Two nested handles of a crimper turn on one common pin. On each side of the tool's middle plane the pin passes through two sheet walls, one from each handle, lying 3.2 to 5.2 mm and 5.5 to 7.5 mm from that plane, with ground bores of 5.56 mm. At full crimp the handles pull on the pin in opposite directions with 3.5 kN, and they swing about 33° between them. A spring coil with a 10 mm bore hangs round the middle. The pin has to be removable for repair and may project 2.5 mm beyond the outer walls. Make 8,000 a year.

The opposed walls are 2.3 mm apart from centre to centre, so the pin mainly sees a short couple at each side. Taking half the load there, bending is 1,750 × 2.3 / 16.5 mm³ = 240 MPa. That is modest; wear from the swinging walls is the better reason for hard steel. I turn the pin from 42CrMo4, harden it, and grind it to 5.52 mm for 0.04 mm of clearance.

It is a plain cylinder, 18.9 mm long, with a groove near each end for a crescent retaining ring. Either ring can be taken off for repair. The grooves are 4.9 mm in diameter and 0.8 mm wide, and 15.1 mm apart on their inner faces, which leaves the 15 mm over the walls just free. Beyond each groove is 1.1 mm of full diameter, so each end projects by about 1.95 mm. Chamfers of 0.3 mm help it through the four bores.

The part in FreeCAD (millimetres):

```python
"""Centre pin."""

import FreeCAD as App
import Part
from FreeCAD import Vector

INCH = 25.4
PLAY, GROUND_PLAY = 0.1, 0.04
EAR_W = 15
CENTRE_D = 7 / 32 * INCH
CENTRE_RING = (4.9, 0.8, 7, 0.65)
PIN_END, PIN_CHAMFER = 1.1, 0.3
CENTRE_GRIP = EAR_W + PLAY
d = CENTRE_D
grip = CENTRE_GRIP
ring = CENTRE_RING

groove_d, groove_w = ring[:2]
grooves = []
for side in (1, -1):
    base = Vector(0, 0, side * (grip + groove_w) / 2 - groove_w / 2)
    outer = Part.makeCylinder(d, groove_w, base)
    grooves.append(outer.cut(Part.makeCylinder(groove_d / 2, groove_w, base)))

length = grip + 2 * (groove_w + PIN_END)
pin = Part.makeCylinder((d - GROUND_PLAY) / 2, length, Vector(0, 0, -length / 2))
rims = [e for e in pin.Edges if isinstance(e.Curve, Part.Circle)]
pin = pin.makeChamfer(PIN_CHAMFER, rims)
pin = pin.cut(grooves)

result = pin
Part.show(result)
```
